- Part of the over-centre latch that keeps a drone's folding arm open in flight. A hand lever on its outer end pulls it tight.
- Datum: its fixed pin; x outward, y up, latch shut.
- Fixed pin: M4, between two ears 10.4 mm apart.
- Lever pin: M4 at x 32, y 0, in a fork also 10.4 mm wide.
- Between the pins stands a lug on the arm, from x 12.5 to 20.5, rising to y 8.5. The link must pass over it.
- Pull: 200 N shut, about 410 N as the lever passes centre.
- Released, it swings up at least 65° and must stop by itself. The bracket's flat roof lies at y -6.
- Spray and fertiliser dust; 1,800 a year.

The lug blocks the straight line between the pins, so the link has to be an arch. All its shape lies in one plane. I laser-cut it from 10 mm 6061-T6 plate, which leaves 0.2 mm a side between the ears, and drill the two 4.1 mm pin holes afterwards so that they are round. Tumbling and anodising finish it.

The opening is 12 mm wide and its round top lies at y 11, 2.5 mm over the lug's top face; the lug's inner corner clears it by 0.3 mm. The crown above is 10 mm deep. The pull acts 16 mm below the crown's middle: 410 x 16 = 6,560 N mm on a modulus of 167 mm³ would give 39 MPa in a straight beam. The crown is tightly curved, its edges 6 mm and about 16 mm from the centre of the opening's round top, which raises this 1.45 times at the inner edge, to 57 MPa, and to about 61 MPa with the direct pull. Just beside the crown, where the arch thins to 9 mm, it is about 62 MPa, roughly a quarter of the alloy's yield strength.

The inner eye has a radius of 5 mm and turns clear of the roof. A small tail behind it reaches 7 mm from the pin and lands on the roof at about 73°, so the stop needs no extra piece.

The model, in CadQuery:

```python
"""Latch link. The link that arches over the arm's lug, about its pin in the bracket."""

import math
import cadquery as cq

LINK_X = -12.5
LEVER_X = 19.5
LINK_T = 10
LATCH_HOLE = 4.1
FLANGE_T = 8
TAIL_ARM, TAIL_ANGLE, TAIL_R = 5, 160, 2  # the link's tail stops it when open


def polar(r, angle):
    return r * math.cos(math.radians(angle)), r * math.sin(math.radians(angle))


def belt(*circles):
    """The outline of a belt laid anticlockwise round circles (x, y, radius)."""
    leave = [
        math.degrees(
            math.atan2(b[1] - a[1], b[0] - a[0])
            - math.acos((a[2] - b[2]) / math.dist(a[:2], b[:2]))
        )
        for a, b in zip(circles, circles[1:] + circles[:1])
    ]
    outline = cq.Workplane("XY")
    for i, (x, y, r) in enumerate(circles):
        on, off = leave[i - 1], leave[i]
        start, middle, end = [
            (x + dx, y + dy)
            for dx, dy in (polar(r, on + (off - on) % 360 * f) for f in (0, 0.5, 1))
        ]
        outline = outline.lineTo(*start) if i else outline.moveTo(*start)
        outline = outline.threePointArc(middle, end)
    return outline.close()


span, lug = LEVER_X - LINK_X, FLANGE_T / 2 - LINK_X

arch = belt((0, 0, 5), (span, 0, 5), (lug + 1, 8, 13)).extrude(LINK_T / 2, both=True)
tail = belt((0, 0, 4.5), (*polar(TAIL_ARM, TAIL_ANGLE), TAIL_R)).extrude(LINK_T / 2, both=True)
slot = (
    cq.Workplane("XY")
    .center(lug + 0.5, -5)
    .slot2D(20 + 12, 12, 90)
    .extrude(LINK_T / 2, both=True)
)

result = (
    arch.union(tail)
    .cut(slot)
    .faces(">Z")
    .workplane(origin=(0, 0, 0))
    .pushPoints([(0, 0), (span, 0)])
    .hole(LATCH_HOLE)
)
```
